- Eight per robot, 2,400 a year, fix a welded sheet-steel skirt to the base plate. The skirt must come off and go on again for repairs.
- Datum: the line where the skirt's inner face meets the top of the base plate.
- Skirt: upright steel sheet, 1.2 to 2 mm thick, its lower edge level with the datum. Its outside is visible and may show no fastener.
- Base plate: 4 mm steel, with a 5 mm hole 15 mm inward from the datum. An M4 screw comes up from below, and nobody can hold a nut above.
- Load: the skirt, under 10 kg with its fittings, and knocks from trolleys. The cabinet's weight goes elsewhere.
- Mop water may reach it from below.

The screw comes from below with no hand above, so the tab has to bring its own thread. A 2 mm sheet is too thin to tap well for M4, so the foot has a 5.4 mm hole for a pressed-in clinch nut, 15 mm from the skirt.

The tab is a plain angle, laser cut from 2 mm DC01 and folded once. The upright leg is 22 mm high and 30 mm wide. Above the bend it offers 18 mm of flat height for spot welds, which leave the skirt's outside free of fasteners. The foot is 24 mm long, so 9 mm of metal lies beyond the nut's centre. On the other side the nut's rim stays 7 mm clear of the bend, where the sheet is still flat enough to press it in.

The tab is coated with the skirt, which covers its cut edges.

CAD program (CadQuery, mm):

```python
"""Skirt tab."""

import cadquery as cq

BRACKET = 2
CLINCH_HOLE = {3: 4.2, 4: 5.4, 6: 8.7}
TAB_W, TAB_FOOT, TAB_H, TAB_HOLE = 30, 24, 22, 15


def folded(plane, foot, high, t, length, r=None):
    """A folded sheet: the foot and the upright meet at the origin, the metal lies inside the corner, r is the inside radius."""
    r = r or t
    return (
        cq.Workplane(plane)
        .moveTo(-foot, 0)
        .lineTo(-(r + t), 0)
        .tangentArcPoint((0, r + t), relative=False)
        .lineTo(0, high)
        .lineTo(-t, high)
        .lineTo(-t, r + t)
        .tangentArcPoint((-(r + t), t), relative=False)
        .lineTo(-foot, t)
        .close()
        .extrude(length / 2, both=True)
    )


length = TAB_W
foot = TAB_FOOT
high = TAB_H
points = [(-TAB_HOLE, 0)]
d = CLINCH_HOLE[4]

holes = cq.Workplane("XY").pushPoints(points).circle(d / 2).extrude(BRACKET)
bracket = folded("XZ", foot, high, BRACKET, length).cut(holes)

result = bracket
```
